- Job: closes the underside of a drone's hollow folding arm and holds the motor up in it.
- Datum: hinge axis at x 0, arm underside at z 0, rotor at x 65.5.
- Arm: the opening is 8 wide, round at the hinge end. A screw boss for a 1.2 mm screw ends at x 24.5, z 2.3.
- Hinge post: 5.1 diameter, passes through at x 0.
- Motor: can 7 diameter, x 39.6 to 55.6, axis at z 4.6. It gives about 1 W of heat and up to 1.9 mN·m of reaction torque. The arm has saddles above it at x 41.4 and 54.8. A rubber pad on its rear end, squeezed from 1 to 0.8 against a stop in the arm, also keeps it from turning.
- Pod cover: screwed on afterwards; its edge starts at x 55.95 and its upper face is at z 1.
- Two wires run above the cover between hinge and motor.
- 400,000 a year.

The cover has to press a motor into its seat and let heat out, with little room for fastenings. I mould it in ABS as a 1 mm plate, 7.8 wide, which leaves 0.1 a side in the opening.

Two ribs stand directly under the arm's saddles. They are cut to a 6.96 mm bore, so they nip the 7 mm can and resist its torque. Between them are two windows, 5.2 wide, for cooling. Rails 1.2 high run along the windows to give back the stiffness they take.

One sunk screw at x 24.5 holds the middle. At the motor end a tongue reaches 1.25 mm over the pod cover's edge, so that cover's own screws hold this end too. The hinge hole is 5.25, with a chamfer to lead the post in. A shallow slanting groove crosses the outside near the root.

CAD program (OpenSCAD, mm):

```openscad
// Arm cover.

$fn = 96;

THIN = 1.0;
THICK = 1.2;
LEAD = 0.3;
SMALL_CLEAR = 1.4;
SMALL_HEAD = 2.5;
ARM_LENGTH = 65.5;
ARM_HALF = 5;
FRONT_STEP = [11, 17.7];
POST_D = 5.1;
POST_PLAY = 0.15;
VENT_FIRST = 12.6;
VENT_PITCH = 3.3;
COVER_SCREW = 24.5;
COVER_END = 9.6;
WINDOWS = [[11.3, 15], [18.8, 22.8]];
WINDOW_HALF = 2.6;
MOTOR_D = 7;
MOTOR_LENGTH = 16;
MOTOR_Z = 4.6;
MOTOR_FACE = 9.9;

eps = 0.01;

module block(x0, x1, y0, y1, z0, z1) {
    translate([x0, y0, z0])
        cube([x1 - x0, y1 - y0, z1 - z0]);
}

// A boss, or the pin of a hole: d across, from z0 to z1.
module peg(at, d, z0, z1) {
    translate([at[0], at[1], z0])
        cylinder(d = d, h = z1 - z0);
}

// A cross section (x, z) drawn along y.
module along(section, y0, y1) {
    translate([0, y1, 0])
        rotate([90, 0, 0])
            linear_extrude(y1 - y0)
                polygon(section);
}

module axle(y, z, d, x0, x1) {
    rotate([90, 0, 90])
        peg([y, z], d, x0, x1);
}

MOTOR_X = ARM_LENGTH - MOTOR_FACE;
SADDLES = [MOTOR_X - 0.8, ARM_LENGTH - VENT_FIRST - 3.5 * VENT_PITCH];  // at both ends of the can

// The cover's saddles nip the can; where the nip comes out short, the rubber pad behind the motor keeps it from turning.
module motor_seat() {
    axle(0, MOTOR_Z, MOTOR_D - 0.04, MOTOR_X - MOTOR_LENGTH, MOTOR_X);
}

mirrored = false;

half = ARM_HALF - THIN - 0.1;
end = ARM_LENGTH - COVER_END;

module plate() {
    post_r = (POST_D + POST_PLAY) / 2;
    near = FRONT_STEP[0];
    far = FRONT_STEP[1];

    difference() {
        linear_extrude(THIN)
            difference() {
                union() {
                    circle(half);
                    translate([0, -half])
                        square([end, 2 * half]);
                }
                circle(post_r);
                for (w = WINDOWS)
                    translate([ARM_LENGTH - w[1], -WINDOW_HALF])
                        square([w[1] - w[0], 2 * WINDOW_HALF]);
            }
        translate([0, 0, -eps])
            cylinder(r1 = post_r + LEAD + eps, r2 = post_r, h = LEAD + eps);
        // A slanting groove across the outside, behind the root
        translate([(near + far) / 2, 0, 0])
            rotate([0, 0, -atan2(far - near, 2 * ARM_HALF)])
                along([[-0.7, -0.1], [0.3, -0.1], [0.2, 0.3]], -8, 8);
    }
}

module cover() {
    difference() {
        union() {
            plate();
            // Rails beside the windows, saddles, a tongue over the pod cover and the screw's well
            for (side = [0, 1])
                mirror([0, side, 0])
                    block(COVER_SCREW - 4, MOTOR_X, WINDOW_HALF, half - 0.1, THIN, 2.2);
            difference() {
                for (x = SADDLES)
                    block(x - THICK / 2, x + THICK / 2, 0.1 - half, half - 0.1, THIN, 2.4);
                motor_seat();
            }
            block(MOTOR_X, end, 0.1 - half, half - 0.1, THIN, 1.95);
            block(MOTOR_X, end + 1.3, -1.9, 1.9, THIN, THIN + THICK);
            block(COVER_SCREW - 2.3, COVER_SCREW + 2.3, 0.1 - half, half - 0.1, THIN, 2.3);
        }
        peg([COVER_SCREW, 0], SMALL_HEAD, -eps, 1.3);
        peg([COVER_SCREW, 0], SMALL_CLEAR, -eps, 3);
    }
}

mirror([0, mirrored ? 1 : 0, 0])
    cover();
```
